Two of these stops sit on the rear wall of each inner box of a way cover and cushion it when the cover closes, 720 a year in all. Each mounts from behind in an 8 mm hole through a 4 mm steel wall, and must meet a second wall whose near face lies 23 mm behind the first; from that face, in line with the hole, a rubber stud can stand out, 9.6 mm across and 4 mm high. A stop takes up to 500 N and may give no more than 3 mm, in oil and coolant.

The stop is a hollow cylinder, 20 mm across and 23 mm long, so that it just touches the second wall when the cover is closed. Its 11 mm bore is open at that end and swallows the stud with 0.7 mm to spare all round.

The ring that carries the load is smallest at its foot, π / 4 × (19.4² − 10.4²) = 211 mm², so 500 N gives 2.4 MPa. In polyurethane of 90 Shore A I estimate 2.5 mm of give, to be tested.

An 8 mm stem with a barb 0.8 mm proud snaps through the wall, so it needs no screw and can be renewed. The barb tapers to 6 mm to enter the hole.

It is moulded round a core pin. The wall is an even 4.5 mm, so it cures evenly, and the outside and the bore each have 0.3 mm of draft.

The part in CadQuery (millimetres):

```python
"""Bumper. Closing stop: snapped into the rear wall; its hollow takes the barb of the bumper on the second wall, behind"""

import cadquery as cq

STAGGER = 27
WALL_T = 4
BUMPER_D, BUMPER_BORE, BUMPER_FLOOR, BUMPER_DRAFT = 20, 11, 4, 0.3
STEM_D, BARB, BARB_L, BARB_TIP = 8, 0.8, 4, 6
BUMPER_L = STAGGER - WALL_T

stem, outer, bore = STEM_D / 2, BUMPER_D / 2, BUMPER_BORE / 2
bumper = (
    cq.Workplane("XZ")
    .polyline([
        (0, -WALL_T - BARB_L), (BARB_TIP / 2, -WALL_T - BARB_L), (stem + BARB, -WALL_T), (stem, -WALL_T), (stem, 0),
        (outer - BUMPER_DRAFT, 0), (outer, BUMPER_L), (bore, BUMPER_L), (bore - BUMPER_DRAFT, BUMPER_FLOOR), (0, BUMPER_FLOOR),
    ])
    .close()
    .revolve(360, (0, 0, 0), (0, 1, 0))
)

result = bumper
```
